Two computers, two fans and a radio receiver have to sit back to back in the middle of a robot's chest, as one rack that can be wired on the bench.

Datum: the rack's centre; x sideways, z up.
- Side frames: inner faces at x ±112, with M3 screws through them at z −45 and 40, on the rack's mid-plane.
- Computers: one on each side, 112 wide, 104 tall, 520 g. Their ears have holes at x ±20, z ±57; screws are M3 × 8 through 3 mm ears.
- Fans: 40 square, centred at x ±85, z −15, with screws at two opposite corners, 16 from the centre each way.
- Receiver: ears at x 64 and 106, z 26.
- Shock: four times the weight, when the robot is caught in its slings.
- 200 a year.

A single plate across the chest can hold a computer on each face. The shock is small: with the plate's own 0.29 kg, about 1.4 kg × 9.81 × 4 = 55 N, shared by four screws. Thickness is therefore set by the threads. At 6 mm, an M3 in the edge has 1.5 of metal on each side.

The computers' M3 × 8 reach 5 into the plate, so screws from both faces can't share a hole. The front computer uses its ears at x 20, the rear one those at −20.

I mill it from 6061-T6 on both faces and drill the edge holes in a jig. A window of 92 × 88 behind the computers saves about 130 g. Each fan blows through a 36 mm bore. The top corners slope off, as only the computers' ears need the full height of 64.

The part in FreeCAD (millimetres):

```python
"""Computer plate. The rack's centre lies at z = 385; x points to the robot's left, y to its back."""

import math
import FreeCAD as App
import Part
from FreeCAD import Vector

X, Y = Vector(1, 0, 0), Vector(0, 1, 0)
PITCH = {2: 0.4, 2.5: 0.45, 3: 0.5, 4: 0.7, 5: 0.8, 6: 1, 8: 1.25, 10: 1.5}
FRAME_IN = 112
PLATE_T = 6
COMPUTER_Z, FAN_X = 385, 85


def both_sides(half):
    return [*half, *[(-u, *rest) for u, *rest in reversed(half)]]


def drum(d, x, z):
    """A cylinder right through the plate."""
    return Part.makeCylinder(d / 2, PLATE_T, Vector(x, -PLATE_T / 2, z), Y)


def thread_depth(d, length, grip):
    return math.ceil(2 * (length - grip + 1.5 * PITCH[d])) / 2


def tapped_hole(d, length, grip, seat, way):
    """A tapped hole, drilled on past the thread; way points toward the screw's head."""
    depth = thread_depth(d, length, grip)
    core, floor = d - PITCH[d], depth + 2 * PITCH[d]
    thread = Part.makeCylinder(d / 2, depth, seat, -way)
    drill = Part.makeCylinder(core / 2, floor - depth, seat - way * depth, -way)
    tip = Part.makeCone(core / 2, 0, 0.18 * core, seat - way * floor, -way)
    return thread.multiFuse([drill, tip])


CROSS_MEMBERS = {  # y, z of the screws through each side frame
    "computers": [(0, COMPUTER_Z - 45), (0, COMPUTER_Z + 40)],
}
COMPUTER = (104, 112, 38)
FANS_AT = [(side * FAN_X, COMPUTER_Z - 15) for side in (-1, 1)]
FAN_SCREWS = [(-16, 16), (16, -16)]
RADIO, RADIO_AT = (32, 36, 30), (FAN_X, COMPUTER_Z + 26)  # behind the plastic chest plate


def unit_screws(size):
    """Through the two ears of a bought electrical unit."""
    return [side * (size[0] / 2 + 5) for side in (-1, 1)]


# Plate with its two upper corners rounded
corners = both_sides([(FRAME_IN, COMPUTER_Z - 64), (FRAME_IN, COMPUTER_Z + 48), (60, COMPUTER_Z + 64)])
points = [Vector(x, -PLATE_T / 2, z) for x, z in corners]
plate = Part.Face(Part.makePolygon([*points, points[0]])).extrude(Y * PLATE_T)
plate = plate.makeFillet(10, [
    e for e in plate.Edges
    if abs(e.CenterOfMass.y) < 0.01
    and abs(abs(e.CenterOfMass.x) - 60) < 0.01
    and abs(e.CenterOfMass.z - COMPUTER_Z - 64) < 0.01
])

# Window between the computers
window = Part.makeBox(92, PLATE_T, 88, Vector(-46, -PLATE_T / 2, COMPUTER_Z - 44))
window = window.makeFillet(8, [
    e for e in window.Edges
    if abs(e.CenterOfMass.y) < 0.01
    and abs(abs(e.CenterOfMass.x) - 46) < 0.01
    and abs(abs(e.CenterOfMass.z - COMPUTER_Z) - 44) < 0.01
])

# Fan openings
holes = [drum(36, x, z) for x, z in FANS_AT]

# Tapped holes for the side frames
for side in (-1, 1):
    for y, z in CROSS_MEMBERS["computers"]:
        holes.append(tapped_hole(3, 12, 4.8, Vector(side * FRAME_IN, y, z), X * side))

# Screw holes for the computers, the radio and the fans
holes += [drum(3, x, COMPUTER_Z + v) for x in (20, -20) for v in unit_screws(COMPUTER)]
holes += [drum(3, RADIO_AT[0] + u, RADIO_AT[1]) for u in unit_screws(RADIO)]
holes += [drum(3, x + u, z + v) for x, z in FANS_AT for u, v in FAN_SCREWS]

result = plate.cut([window, *holes]).removeSplitter()
Part.show(result)
```
